400 a year of the shaft that carries a gearhead's output to a belt pulley. Stations are from the gearhead's mounting face, positive towards the motor.

- Pulley: 55 mm long, bored for 32 k6, in front of -8.5 mm. Its key is 10 mm wide, 11 mm high and 44 mm long, with R3 ends, and stands 6 mm proud. An M12 screw enters the shaft's end.
- Lip seal for 40 mm: -2 to 5 mm.
- Bearing, bore 45 mm: 16 to 57 mm. Its split inner race must be clamped endways, by a KM9 nut (M45 × 1.5, 10 mm wide) in front.
- Gear cup: seats at 72 mm on a face 52 mm across. Its boss, 3.2 mm thick, and a plate behind it have 20 mm bores to be centred, eight M8 screws on a 36 mm circle from 22.5°, and a 4 mm dowel 22 mm above the axis.

Torque is 228 N m, side pull 1,268 N at -37 mm, end thrust 870 N. The free end meets splashes.

The pulley's bore sets the diameter at 32 mm, so the question is whether that is enough. Beside the 5 mm keyway 27 mm remains, and 228 N m gives 16 × 228,000 / (π × 27³) = 59 MPa. Quenched and tempered 42CrMo4 carries that with ease.

The shaft is turned from bar and steps up towards the gears, so seal, nut and bearing all pass on from the front. A 52 mm flange ends the bearing's journal. The nut clamps the split race against one side of it, and the cup bolts to the other. The M8 threads are 14 mm deep. A spigot of 19.98 mm, 7 mm long, centres both the cup and the plate.

Bearing journal and spigot must agree closely, so they are ground between centres. The M12 hole therefore has a 60° mouth, and the spigot a small centre hole. Grooves at the journal's ends give the wheel its run-out. The journal is 45.01 mm, a light press. Nickel plating keeps the free end from rusting.

The part in build123d (millimetres):

```python
"""Output shaft."""

import math
from build123d import *

PRESS = 0.02
JOURNAL_GRIP = 0.01  # ground to k5
SLIP = 0.02  # of the spigot in the bores of the cup and the plate
EDGE = 0.4
MOUTH = 0.3  # chamfer of holes
PITCH = {4: 0.7, 5: 0.8, 8: 1.25, 10: 1.5, 12: 1.75}
OUT_BEARING_ID = 45
OUT_BEARING_W = 41
NUT_M = OUT_BEARING_ID
NUT_PITCH = 1.5
SEAL_ID = 40
OUT_BEARING_AT = 16
OUT_BEARING_END = OUT_BEARING_AT + OUT_BEARING_W
SHAFT_D, SHAFT_TIP, SHOULDER_AT = 32, -61.5, -8.5  # 32 k6 once plated
SHOULDER_END = SHOULDER_AT + (SEAL_ID - SHAFT_D) / 2
THREAD_AT, THREAD_RAMP = 6.5, 2.5
THREAD_RELIEF = (NUT_M - 2.3, OUT_BEARING_AT - NUT_PITCH, OUT_BEARING_AT + NUT_PITCH)  # diameter, start, end
SHAFT_RELIEF = (OUT_BEARING_ID - 0.4, OUT_BEARING_END - 2, OUT_BEARING_END)  # for the grinding wheel
END_M, END_THREAD, END_CENTRE_D = 12, 28, 15  # threaded centre hole
CENTRE_D, CENTRE_MOUTH, CENTRE_DEPTH = 3, 6, 6
CENTRE_CONE = 0.5 / math.tan(math.radians(30))  # depth of a centre hole's cone for each mm across
KEY_L = 44
KEY_AT = -59
KEY_END_R = 3
KEY_W, KEYWAY_DEPTH = 10, 5  # as DIN 6885 has them for a 32 shaft; the key is 10 h9 once plated
KEYWAY_W = KEY_W - 0.03  # P9
CUP_AT = 72
BOSS_D = 52
BOSS_BORE = 20
SPIGOT_L = 7  # it centres the cup and the clamp plate
BOSS_PCD = 36
BOSS_SCREWS = 8
BOSS_M = 8
BOSS_THREAD = 14
BOSS_SCREW_START = 180 / BOSS_SCREWS
BOSS_DOWEL_XY = (0, 22)
BOSS_DOWEL_D = 4
BOSS_DOWEL_DEPTH = 8
DOWN = (Align.CENTER, Align.CENTER, Align.MAX)


def half_section(*corners):
    """The section of a turned piece, from corners given as (diameter, z)."""
    with BuildSketch(Plane.XZ) as section:
        Polygon(*[(d / 2, z) for d, z in corners], align=None)
    return section.sketch


def rims(piece, *places):
    """The round edges about the axis at the places given as (diameter, z)."""
    rounds = [e for e in piece.edges().filter_by(GeomType.CIRCLE) if math.hypot(e.arc_center.X, e.arc_center.Y) < 1e-6]
    return [e for e in rounds for d, z in places if abs(2 * e.radius - d) < 1e-4 and abs(e.arc_center.Z - z) < 1e-4]


def tap_drill(m):
    return round(m - PITCH[m], 1)


def drilled_depth(m, thread):
    return thread + 3 * PITCH[m]


def tapped_hole(m, thread):
    """A blind thread and its deeper tap drill, down from the current locations."""
    Cylinder(m / 2, thread, align=DOWN, mode=Mode.SUBTRACT)
    Cylinder(tap_drill(m) / 2, drilled_depth(m, thread), align=DOWN, mode=Mode.SUBTRACT)
    Cone(m / 2, m / 2 + MOUTH, MOUTH, align=DOWN, mode=Mode.SUBTRACT)


def chamfered_hole(d, depth):
    """A hole with a lead-in, down from the current locations."""
    Cylinder(d / 2, depth, align=DOWN, mode=Mode.SUBTRACT)
    Cone(d / 2, d / 2 + MOUTH, MOUTH, align=DOWN, mode=Mode.SUBTRACT)


def front_face(z, at=(0, 0)):
    """Holes from this plane run towards the motor."""
    return Plane((*at, z), x_dir=(1, 0, 0), z_dir=(0, 0, -1))


def groove_section(groove, seat):
    d, start, end = groove
    inside = seat + (seat - d) / 2
    return half_section((inside, start), (d, start), (d, end), (inside, end))


def centre_hole(d, mouth, face, way):
    """The 60 degree cone at the mouth of a centre hole."""
    depth = (mouth - d) * CENTRE_CONE
    return half_section((0, face), (mouth, face), (d, face + way * depth), (0, face + way * depth))


seat, spigot, end = OUT_BEARING_ID + JOURNAL_GRIP, BOSS_BORE - SLIP, CUP_AT + SPIGOT_L
with BuildPart() as shaft:
    revolve(half_section((0, SHAFT_TIP), (SHAFT_D, SHAFT_TIP), (SHAFT_D, SHOULDER_AT), (SEAL_ID, SHOULDER_END),
                         (SEAL_ID, THREAD_AT - THREAD_RAMP), (NUT_M, THREAD_AT), (NUT_M, OUT_BEARING_AT), (seat, OUT_BEARING_AT),
                         (seat, OUT_BEARING_END), (BOSS_D, OUT_BEARING_END), (BOSS_D, CUP_AT),
                         (spigot, CUP_AT), (spigot, end), (0, end)))
    chamfer(rims(shaft, (SHAFT_D, SHAFT_TIP), (BOSS_D, OUT_BEARING_END), (spigot, end)), EDGE)
    fillet(rims(shaft, (BOSS_D, CUP_AT)), EDGE)
    revolve(groove_section(SHAFT_RELIEF, seat), mode=Mode.SUBTRACT)
    revolve(groove_section(THREAD_RELIEF, seat), mode=Mode.SUBTRACT)
    with BuildSketch(Plane.XZ.offset(KEYWAY_DEPTH - SHAFT_D / 2)), Locations((0, KEY_AT + KEY_L / 2)):
        RectangleRounded(KEYWAY_W, KEY_L, KEY_END_R)
    extrude(amount=-KEYWAY_DEPTH, mode=Mode.SUBTRACT)
    # Centre holes, and the threads and dowel hole for the cup
    with Locations(front_face(SHAFT_TIP)):
        tapped_hole(END_M, END_THREAD)
    revolve(centre_hole(END_M, END_CENTRE_D, SHAFT_TIP, 1), mode=Mode.SUBTRACT)
    with Locations((0, 0, end)):
        Hole(CENTRE_D / 2, CENTRE_DEPTH)
    revolve(centre_hole(CENTRE_D, CENTRE_MOUTH, end, -1), mode=Mode.SUBTRACT)
    with Locations((0, 0, CUP_AT)):
        with PolarLocations(BOSS_PCD / 2, BOSS_SCREWS, BOSS_SCREW_START):
            tapped_hole(BOSS_M, BOSS_THREAD)
        with Locations(BOSS_DOWEL_XY):
            chamfered_hole(BOSS_DOWEL_D - PRESS, BOSS_DOWEL_DEPTH)

result = shaft.part
```
